- Lower half of a soft case that protects a drone's battery and slides with it into a recess on the tank.
- Datum: centre of the case on the recess's floor, y rearward.
- Recess: floor 156 mm wide, sides flaring 33° from upright for 25 mm, back wall at y = 128 leaning 18°, front open.
- Battery: 136 x 205 x 91 mm, 5.1 kg, centred at y = 14. Its leads leave the front face.
- Two foam stops, 36 x 26 mm and 12 mm high, are glued to the tray's floor at x = ±44, against the battery's front face, and keep it off its leads. A foam pad in the lid presses on the battery, and a strap over the lid holds the case in the recess.
- Three leads go down into a groove 40 mm wide, which runs from the front to y = -72. One goes out forwards at x = -16, 22 mm up. Their plugs are 12 mm across.
- A 6 mm zip joins the rim, 59 mm up, to a lid of 202 x 260 mm.
- Rain, spray, daily handling.
- 300 a year.

The tank's recess carries the weight, so the tray only has to cushion and locate. Fabric-faced EVA foam, 2 mm thick, does that, can be sewn to the zip and is heat-formed on a cheap tool. A rigid moulded box would need a dearer one and a hinge.

The floor is 152 x 244 mm, 2 mm inside the recess on each side. The side walls lean out about 32° to match its flare, so the recess guides the case to within about 2 mm of the middle as it slides in, and the shape leaves its form easily. Above the recess they steepen to a rim of 204 x 260 mm.

The length leaves some 30 mm in front of the battery for its leads to bend. A 26 mm hole in the floor, over the groove, passes three of them with their plugs, one after another. A 14 mm hole in the front wall passes the fourth.

The model, in CadQuery:

```python
"""Case tray."""

from math import atan2, cos, sin, tan
import cadquery as cq

CASE_T = 2
CASE_CORNER = 16
CASE_FOOT = 5
ZIP_Z = (59, 65)
TRAY = [(0, 76, 122), (26, 92.5, 127), (36, 99.5, 128.5), (ZIP_Z[0], 102, 130)]
CASE_LEAD_HOLE, CASE_END_HOLE = (0, -104, 26), (-16, 22, 14)  # they pass the pack's plugs


def case_body(inset=0, past=0):
    """The tray of the battery case as a solid, or with an inset the room inside it."""
    sections = []
    for k, (z, x, y) in enumerate(TRAY):  # from the floor to the rim
        a, b = TRAY[max(k - 1, 0)], TRAY[min(k + 1, len(TRAY) - 1)]
        slopes = [atan2(b[0] - a[0], b[n] - a[n]) for n in (1, 2)]
        lift = inset * cos(slopes[0]) if k else inset
        back = [inset * (sin(slope) if k else tan(slope / 2)) for slope in slopes]
        if k == len(TRAY) - 1:  # the wall runs on past the rim
            lift, back = past, [(inset - past * cos(slope)) / sin(slope) for slope in slopes]
        section = (
            cq.Sketch()
            .rect(2 * (x - back[0]), 2 * (y - back[1]))
            .vertices()
            .fillet(CASE_CORNER - back[0])
        )
        sections.append(section.moved(cq.Location(cq.Vector(0, 0, z + lift))))
    return (
        cq.Workplane("XY")
        .placeSketch(*sections)
        .loft(ruled=True)
        .faces("<Z")
        .edges()
        .fillet(CASE_FOOT - inset)
    )


lead_hole = (
    cq.Workplane("XY")
    .center(*CASE_LEAD_HOLE[:2])
    .circle(CASE_LEAD_HOLE[2] / 2)
    .extrude(ZIP_Z[0], both=True)
)
end_hole = (
    cq.Workplane("XZ", origin=(CASE_END_HOLE[0], -TRAY[-1][2], CASE_END_HOLE[1]))
    .circle(CASE_END_HOLE[2] / 2)
    .extrude(-10)
)

result = case_body().cut(case_body(CASE_T, 0.5)).cut(lead_hole).cut(end_hole)
```
